- Turns the screw of a bench hat stretcher by hand.
- Datum: the screw's axis, 83 mm above the top of a rail that runs under the grip.
- Screw end: a spigot 11.96 mm across and 14 mm long, behind a 17 mm shank whose end face should seat square. A 4 mm cross hole lies 7.5 mm from that face.
- Working torque 1.7 N m, with at most 40 N at each side of the grip. A strong user reaches 10 N m.
- At full opening the wooden block comes within 40 mm of the cross hole's centre, measured along the screw. Fingers need 25 mm of that.
- It must pass the rail at every angle.
- Steam and wet hands.
- 300 a year, from a small metal shop.

A straight cross-bar gives two equal arms and turns from one piece of free-cutting bar. At 114 mm long, a hand pushes about 40 mm from the axis each side: 1.7 N m takes 21 N an arm, still under 40 N. The tips swing at 57.5 mm radius and pass the rail by 25.5 mm. A finger held over the end of the bar needs 25 mm there. A 152 mm bar would take only 14 N an arm, but it would pass the rail by 6.6 mm and crush the finger.

The arms grow from 19 mm at the boss to 23 mm at the rounded ends, so a wet hand doesn't slide off. At 11.5 mm radius they leave about 28 mm to the block.

The boss is 23 mm across and 36 mm long. A 17.5 mm spot face, 7.5 mm from the bar's centre, gives the shank a flat seat. The blind socket behind it is 1 mm deeper than the spigot, so the shank seats first. A 4 mm pin goes right through boss and spigot and can be punched out. At 10 N m it sees 833 N on each shear face, 66 MPa. The bar is free-cutting stainless steel, 1.4305, left bright: on plain steel, blackening by itself won't keep rust off under steam and wet hands. Plain steel rusts faster where it touches stainless in the wet, so the screw's spigot goes in greased, and a stainless pin is asked for too, greased so that it still punches out.

The part in OpenSCAD (millimetres):

```openscad
// Handle: free-cutting stainless steel 1.4305, left bright.

$fn = 96;

SPIGOT_D = 12;
SPIGOT_L = 14;
CHAMFER = 0.5;
CENTRE_D = 4;
PIN_D = 4;
HANDLE_L = 114;  // leaves room for a finger between the tips and the rail
BOSS_D = 23;
BOSS_L = 36;
ARM_ROOT_D = 19;
ARM_END_D = 23;
ARM_EDGE = 4;
SHANK_SEAT = 7.5;  // the flat that the shank bears on, from the handle's axis
SPOT_FACE_D = 17.5;
SOCKET_FLOOR = SHANK_SEAT - SPIGOT_L - 1;
eps = 0.01;

// Radius against length for one arm and half the boss.
module handle_outline() {
    end = HANDLE_L / 2;
    flare = atan((ARM_END_D - ARM_ROOT_D) / 2 / (end - BOSS_L / 2));
    edge_x = ARM_END_D / 2 - ARM_EDGE * (1 + sin(flare)) / cos(flare);
    steps = $fn / 4;

    polygon(concat(
        [
            [0, 0],
            [BOSS_D / 2, 0],
            [BOSS_D / 2, BOSS_L / 2 - CHAMFER],
            [BOSS_D / 2 - CHAMFER, BOSS_L / 2],
            [ARM_ROOT_D / 2, BOSS_L / 2]
        ],
        [
            for (i = [0 : steps])
                let (a = -flare + i * (90 + flare) / steps)
                [edge_x + ARM_EDGE * cos(a), end - ARM_EDGE + ARM_EDGE * sin(a)]
        ],
        [
            [CENTRE_D / 2, end],
            [0, end - CENTRE_D / 2]
        ]
    ));
}

module handle() {
    difference() {
        rotate_extrude()
            union() {
                handle_outline();
                mirror([0, 1]) handle_outline();
            }

        // blind seat of the spigot
        translate([SOCKET_FLOOR, 0, 0])
            rotate([0, 90, 0])
                cylinder(d = SPIGOT_D, h = BOSS_D / 2 - SOCKET_FLOOR + eps);
        translate([SHANK_SEAT, 0, 0])
            rotate([0, 90, 0])
                cylinder(d = SPOT_FACE_D, h = BOSS_D / 2 - SHANK_SEAT + eps);

        // for the pin
        rotate([90, 0, 0])
            cylinder(d = PIN_D, h = BOSS_D + 2 * eps, center = true);
    }
}

handle();
```
